Two body plates of a spraying drone lie 50 mm apart, face to face. On each side a beam ties them together, carries a battery holder and keeps spray out of the gap. Datum: middle of the beam's outer face, x outward, y along the body, z up.

Requirements:
- Plates at z = ±25, with M4 screws at x = −14, y = ±55, driven from outside; nobody can reach a nut once the plates are on.
- Battery holder against the outer face: four M5 screws at y = ±60, z = ±14. The 10 kg pack hangs 57 mm outboard; at full thrust with the tank empty, about 2000 N on 58 kg, that is 345 N, or 19.7 N·m.
- An arm stands at each end. Its flanges, 7 mm thick against both plates, begin at y = ±89. Its side wall crosses the beam's inner face, 3 mm behind the datum, at y = ±108.6.
- Outdoor use; 300 a year.

A standard channel, 50 × 25 × 3 mm, already has what is needed: a web to carry the battery holder, and two flanges that lie on the plates. Sawn from 6063-T6 bar it costs one cut and some milling.

The full channel is 174 mm long, so it ends at y = ±87, 2 mm short of the arms' flanges. The gap beyond must still be shut, so the web alone runs on to y = ±108 as a tongue. It is 34 mm high and passes between the flanges, which leave 36 mm. It stops 0.4 mm from the arm's wall. The metal alone does not keep spray out: 1 mm stays open above and below the tongue, 0.4 mm at its end, and a hole 2 mm wide and 8 mm high at each end of both flanges. So a bead of neutral-cure silicone fills all of these. The assembly drawing calls for it to be laid from outside once both plates are on and before the battery holder covers them, and wiped flush with the web, so that the holder lies flat. Whoever takes a beam out later cuts the bead and lays a new one.

Since no nut can be reached later, the holes take clinch nuts: 5.4 mm holes in the flanges for M4, and 6.4 mm in the web for M5. The holder's screws stand 28 mm apart in height, so the pack's 19.7 N·m pulls the upper pair with about 700 N, little for two M5. Anodising protects it.

The model, in CadQuery:

```python
"""Side beam."""

import cadquery as cq

BOTH = (-1, 1)
CLINCH_NUTS = {4: (5.4, 7.9), 5: (6.4, 8.7)}  # shank, body


def corners(x, y):
    return [(i * x, j * y) for i in BOTH for j in BOTH]


BAY = 50  # between the plates
BODY_X = 154
BEAM_W, BEAM_T, BEAM_L = 25, 3, 174  # channel 50 x 25 x 3
BEAM_TONGUE = (216, 34, 3)  # its web runs on to the root arms, and shuts the bay, with silicone in the gaps round it: length, height, corner
BEAM_SCREWS = [(BODY_X - 14, y) for y in (-55, 55)]
CRADLE_SCREWS = corners(60, 14)
FLANGE_NUTS = [(x - BODY_X, y) for x, y in BEAM_SCREWS]


def make_side_beam():
    length, high, r = BEAM_TONGUE
    inner_corners = cq.selectors.BoxSelector(
        (-BEAM_W, -BEAM_L / 2 - 1, -high / 2 - 1),
        (0, BEAM_L / 2 + 1, high / 2 + 1),
    )
    tongue = cq.Workplane("YZ").rect(length, high).extrude(-BEAM_W)
    channel = cq.Workplane("XY").box(BEAM_W, length, BAY - 2 * BEAM_T).translate((-BEAM_W / 2 - BEAM_T, 0, 0))
    flange_holes = cq.Workplane("XY").pushPoints(FLANGE_NUTS).circle(CLINCH_NUTS[4][0] / 2).extrude(BAY, both=True)
    web_holes = cq.Workplane("YZ").pushPoints(CRADLE_SCREWS).circle(CLINCH_NUTS[5][0] / 2).extrude(-BEAM_T - 1)
    return (
        cq.Workplane("YZ")
        .rect(BEAM_L, BAY)
        .extrude(-BEAM_W)
        .union(tongue)
        .edges("|X")
        .edges(inner_corners)
        .fillet(r)
        .cut(channel)
        .cut(flange_holes)
        .cut(web_holes)
    )


result = make_side_beam()
```
